Design the fork at the end of a robot's forearm tube. It carries the tilting tool drum and houses its gears in grease. Origin: wrist centre; x forward, y left. Need: 300 a year.

- Tube end: face at x = −128, 100 mm across; M5 threads, which begin 6 mm behind it, at (y, z) = (±13, ±42), 4 mm dowels at (0, ±44).
- Drum: 83 mm across, 40 wide, tilts ±115° about y. The seal on each side of it runs on a hard ring, 63 × 80 × 0.3 mm, glued to the cheek.
- Side covers: 64 mm spigots and four M3 screws on a 72 mm circle, seated at y = ±46.
- Two input shafts parallel to x, 25 mm from the axis at 40.5° and 220.5° (from +y toward +z), each with an end bearing of 16 mm from x = −95.
- Two bevel pinion shafts at y = ±30: wheels 29.1 mm across at x = −105 to −97, bearing sleeves of 19 mm from −95 to −56, needle cups of 16 mm from −43 to −33.

Tooth loads reach 1.4 kN; the tool weighs 5 kg. Low weight matters, since the fork hangs at full reach.

Weight at full reach points to aluminium, and the hollow shape to a casting: A356 in sand with cores, then milled from five sides.

The cheeks stand 41 mm apart, which gives the drum 0.5 mm on each side: 0.3 mm for the seal's ring and 0.2 mm to turn in. The root lies at x = −49, 7.5 mm behind the drum. Each cheek ends in a ring with 10 mm of metal round the 64 mm bore for its cover.

Pinion and shaft bearings are all bored from the rear face. The bevel pinion's bore steps from 19 to 16 mm, so sleeve and needle cup go in from one side and stay in line. Pockets of 15.5 mm radius leave 0.9 mm round the wheels. A set screw through each cheek holds its sleeve.

The tube's screws enter from the front and bear on 14 mm of flange; four flutes make way for their heads. One dowel hole is round and the other a 4 × 5 mm slot, so a small error in spacing can't jam the joint. A cored pocket between the gears stores grease. The 2.7 mm of metal between it and each wheel's pocket would keep that grease from the gears, so an 8 mm way is milled through each wall, at (y, z) = (15, −7) and (−15, 7), from the rear face to x = −95.

The part in build123d (millimetres):

```python
"""Wrist fork."""

import functools
import math
from build123d import *

FLANGE_OUT = 85
STOCK = 2
DRAFT = 1.5
LEAD = 0.5
DOWEL_FLOAT = 0.5  # of two close fits between two pieces one is a slot, which has so much room either way
PITCH = {3: 0.5, 4: 0.7, 5: 0.8, 6: 1, 8: 1.25, 10: 1.5, 12: 1.75, 16: 2}
CLEAR = {3: 3.4, 4: 4.5, 5: 5.5, 6: 6.6, 8: 9, 10: 11, 16: 18}
MARK_D, MARK_DEPTH, MARK_ANGLE = 3, 1, 35  # a mark is read to 1; one motor turn moves it by 3 or more
ARM_HUB_R = 100
BARREL_FRONT = 165
TUBE_D = 95
SHAFT_R = 25
SHAFT_ANGLE = 40.5
FORK_BACK, FORK_R, FORK_HALF, FORK_GAP, FORK_ROOT, FORK_BORE, FORK_POCKET = -128, 42, 46, 20.5, -49, 64, -95
FORK_SCREWS, FORK_DOWELS, FORK_SEAT = [(y, z) for y in (-13, 13) for z in (-42, 42)], [(0, 44), (0, -44)], -114
SIDE_CIRCLE = 72
DRUM_R = 41.5
DRUM_HALF = 20
BEVEL_Y = 30
SLEEVE_SCREW = -78
SLEEVE_D = 19
SLEEVE_FRONT = -56
SLEEVE_FLAT = 45.5
NEEDLES = (-43, -33)
FLANGE_D = 50
FLANGE_T = 12
NEEDLE_BEARING_OD = 16  # outside diameter, once pressed in


def polar(r, angle, about=(0, 0)):
    return about[0] + r * math.cos(math.radians(angle)), about[1] + r * math.sin(math.radians(angle))


def ring(d, n, start=0, about=(0, 0)):
    """n points on a bolt circle."""
    return [polar(d / 2, start + 360 * k / n, about) for k in range(n)]


FORK_SLOT = ("-x", FORK_BACK, FORK_DOWELS, 4, 6)
CUT = Mode.SUBTRACT
PLANES = {"x": Plane.YZ, "y": Plane.XZ, "z": Plane.XY}


def spot(axis, at, level):
    return {"x": (level, *at), "y": (at[0], level, at[1]), "z": (*at, level)}[axis]


def normal(face):
    return spot(face[1], (0, 0), 1 if face[0] == "+" else -1)


def seat(face, level=0, at=(0, 0)):
    """The place on a face, with z pointing out of it."""
    return Location(Plane(spot(face[1], at, level), (0, 1, 0) if face[1] == "x" else (1, 0, 0), normal(face)))


def outline(*points):
    """A polygon; a third number rounds its corner."""
    runs = []
    for before, here, after in zip(points[-1:] + points[:-1], points, points[1:] + points[:1]):
        p = Vector(here[:2])
        u, v = (Vector(before[:2]) - p).normalized(), (Vector(after[:2]) - p).normalized()
        if len(here) > 2 and here[2]:
            half = math.acos(u.dot(v)) / 2
            runs.append([p + u * here[2] / math.tan(half), p + (u + v).normalized() * here[2] * (1 / math.sin(half) - 1), p + v * here[2] / math.tan(half)])
        else:
            runs.append([p])
    return closed(runs)


def closed(runs):
    """The face inside points and three-point arcs, which straight lines join."""
    edges = []
    for run, following in zip(runs, runs[1:] + runs[:1]):
        if len(run) == 3:
            edges.append(Edge.make_three_point_arc(*run))
        if (Vector(run[-1]) - Vector(following[0])).length > 1e-6:
            edges.append(Edge.make_line(run[-1], following[0]))
    return Face(Wire(edges))


def hull(*circles):
    """A band drawn round circles (x, y, r), given anticlockwise."""
    leave = [math.degrees(math.atan2(b[1] - a[1], b[0] - a[0]) - math.acos((a[2] - b[2]) / math.dist(a[:2], b[:2]))) for a, b in zip(circles, circles[1:] + circles[:1])]
    return closed([[polar(c[2], leave[k - 1] + f * ((leave[k] - leave[k - 1]) % 360), c) for f in (0, 0.5, 1)] for k, c in enumerate(circles)])


def disc(d, at=(0, 0)):
    return Face(Wire.make_circle(d / 2, Plane((*at, 0))))


def oblong(w, h, r=0, at=(0, 0), angle=0):
    return Pos(*at) * Rot(0, 0, angle) * outline((-w / 2, -h / 2, r), (w / 2, -h / 2, r), (w / 2, h / 2, r), (-w / 2, h / 2, r))


def span(u0, u1, v0, v1, r=0):
    return outline((u0, v0, r), (u1, v0, r), (u1, v1, r), (u0, v1, r))


def pad(sketch, axis, a, b, mode=Mode.ADD):
    """Extrudes a sketch, or several, from level a to level b."""
    faces = sketch if isinstance(sketch, list) else [sketch]
    add([extrude(Pos(spot(axis, (0, 0), a)) * (PLANES[axis] * f), abs(b - a), spot(axis, (0, 0), math.copysign(1, b - a)), mode=Mode.PRIVATE) for f in faces], mode=mode)


def cushion(sketch, axis, a, b, edge=0, mode=Mode.ADD, draft=DRAFT):
    """A cast pad or pocket: drafted from level a to level b, where its edge is rounded."""
    solid = Solid.extrude_taper(sketch if sketch.normal_at().Z > 0 else -sketch, (0, 0, abs(b - a)), draft)
    if edge:
        solid = solid.fillet(edge, solid.faces().sort_by(Axis.Z)[-1].edges())
    if (b < a) != (axis == "y"):
        solid = solid.mirror(Plane.XY)
    add(Pos(spot(axis, (0, 0), a)) * (PLANES[axis] * solid), mode=mode)


def revolved(profile):
    """A solid of revolution from corners (diameter, level); a third number chamfers the corner, or rounds it if negative."""
    given, points = [(p[0] / 2, *p[1:]) for p in profile], []
    for before, here, after in zip(given[-1:] + given[:-1], given, given[1:] + given[:1]):
        if len(here) > 2 and here[2] > 0:
            points += [tuple(Vector(here[:2]) + (Vector(q[:2]) - Vector(here[:2])).normalized() * here[2])[:2] for q in (before, after)]
        else:
            points.append((*here[:2], -here[2] if len(here) > 2 else 0))
    return Solid.revolve(Plane.XZ * outline(*points), 360, Axis.Z)


def turn(*profile, axis="z", at=(0, 0), mode=Mode.ADD):
    add(seat("+" + axis, 0, at) * revolved(profile), mode=mode)


def bore(face, level, points, *steps, lead=0, above=0):
    """Stepped holes from a face: each step is (diameter, depth). lead chamfers the mouth; above clears what stands over it."""
    d = steps[0][0]
    profile = [(0, above), (d + 2 * lead, above)] + [(d + 2 * lead, 0)] * bool(lead and above) + [(d, -lead)] * bool(lead)
    for (d, depth), (following, _) in zip(steps, [*steps[1:], (0, 0)]):
        profile += [(d, -depth), (following, -depth)]
    add([seat(face, level, p) * revolved(profile) for p in points], mode=CUT)


def tapped(face, level, points, m, depth):
    """Blind tapped holes; the tap drill goes three pitches deeper."""
    core, floor = m - PITCH[m], -depth - 3 * PITCH[m]
    add([seat(face, level, p) * revolved([(0, 0), (m, 0), (m, -depth), (core, -depth), (core, floor), (0, floor - 0.18 * core)]) for p in points], mode=CUT)


def slot_ends(dowels):
    """The slot of the first of two dowels points at the second, or at a spigot."""
    (u, v), (x, y) = dowels
    return ring(2 * DOWEL_FLOAT, 2, math.degrees(math.atan2(y - v, x - u)), (u, v))


def dowel_slot(face, level, dowels, d, depth):
    pad(hull(*[(*end, d / 2) for end in slot_ends(dowels)]), face[1], level, level - depth * sum(normal(face)), CUT)


AXIS = [(0, 0)]
ZERO_MARKS = {
    "Lower arm": Rot(0, -MARK_ANGLE, 0) * seat("+x", ARM_HUB_R - 1.6, (-61, 0)),
    "Crank": Rot(0, -MARK_ANGLE, 0) * seat("+x", ARM_HUB_R - 2.1, (61, 0)),
    "Elbow housing": seat("+z", 68, (BARREL_FRONT - 5, 0)),
    "Arm tube": seat("+z", TUBE_D / 2, (BARREL_FRONT + 6, 0)),
    "Wrist fork": seat("+z", FORK_R, (0, FORK_GAP + 4)),
    "Tilt housing": seat("+z", DRUM_R, (0, DRUM_HALF - 4)),
    "Wrist nose": seat("+y", 24, (0, FLANGE_OUT - FLANGE_T - 4)),
    "Tool flange": seat("+y", FLANGE_D / 2, (0, FLANGE_OUT - FLANGE_T + 3)),
}


def zero_mark(piece):
    add(ZERO_MARKS[piece] * revolved([(0, 1), (MARK_D, 1), (MARK_D, -MARK_DEPTH), (0, -MARK_DEPTH - 0.3 * MARK_D)]), mode=CUT)


@functools.cache
def fork_casting():
    with BuildPart() as fork:
        turn((0, FORK_BACK - STOCK), (100, FORK_BACK - STOCK), (100, -116, -3), (94, -110), (0, -110), axis="x")
        loft([Pos(x, 0, 0) * (Plane.YZ * oblong(w, h, r)) for x, w, h, r in ((-118, 98, 96, 46), (-95, 99.5, 91, 36), (-70, 96, 86, 26), (-45, 92, 82, 18), (0, 90, 80, 10))])
        turn((0, -FORK_HALF - STOCK), (2 * FORK_R, -FORK_HALF - STOCK), (2 * FORK_R, FORK_HALF + STOCK), (0, FORK_HALF + STOCK), axis="y")
        pad(span(FORK_ROOT + STOCK, 60, STOCK - FORK_GAP, FORK_GAP - STOCK, 8), "z", -60, 60, CUT)
        pad(disc(FORK_BORE - 6), "y", -60, 60, CUT)
        cushion(oblong(18, 62, 8, angle=25), "x", FORK_BACK - STOCK, FORK_ROOT - 9, 4, CUT)  # grease room
    return fork.part


with BuildPart() as fork:
    add(fork_casting())
    pad(span(FORK_ROOT, 80, -FORK_GAP, FORK_GAP, 8.5), "z", -60, 60, CUT)
    for side, looks in ((1, "+y"), (-1, "-y")):
        pad(disc(2 * FORK_R + 2), "y", side * FORK_HALF, side * 60, CUT)
        bore(looks, side * FORK_HALF, AXIS, (FORK_BORE, 30), lead=LEAD)
        tapped(looks, side * FORK_HALF, ring(SIDE_CIRCLE, 4, 45), 3, 8)
        pad(oblong(30, 16, 7, (SLEEVE_SCREW + 3, 0)), "y", side * SLEEVE_FLAT, side * 60, CUT)
        bore(looks, side * SLEEVE_FLAT, [(SLEEVE_SCREW, 0)], (5, 10))
        pad(hull((side * BEVEL_Y, 0, 15.5), (*polar(side * SHAFT_R, SHAFT_ANGLE), 9)), "x", FORK_BACK - 5, FORK_POCKET, CUT)
        pad(disc(8, (side * 15, side * -7)), "x", FORK_BACK - 5, FORK_POCKET, CUT)  # way from the grease room to the wheel
    pad(disc(110), "x", FORK_BACK - 5, FORK_BACK, CUT)
    bore("-x", FORK_POCKET, ring(2 * BEVEL_Y, 2), (SLEEVE_D, SLEEVE_FRONT + 2 - FORK_POCKET), (SLEEVE_D - 0.2, NEEDLES[0] - 3 - FORK_POCKET), (NEEDLE_BEARING_OD, 70))
    bore("-x", FORK_POCKET, ring(2 * SHAFT_R, 2, SHAFT_ANGLE), (16, 5), (13, 7))
    dowel_slot(*FORK_SLOT)
    bore("-x", FORK_BACK, FORK_DOWELS[1:], (4, 6), (3.8, 8))
    bore("-x", FORK_BACK, FORK_SCREWS, (CLEAR[5], 16))
    for side in (1, -1):  # flutes for the screws' heads
        pad([span(FORK_SEAT, -30, y - 6.5, y + 6.5, 2.2) for y in (-13, 13)], "z", side * 37, side * 60, CUT)
    zero_mark("Wrist fork")

result = fork.part
```
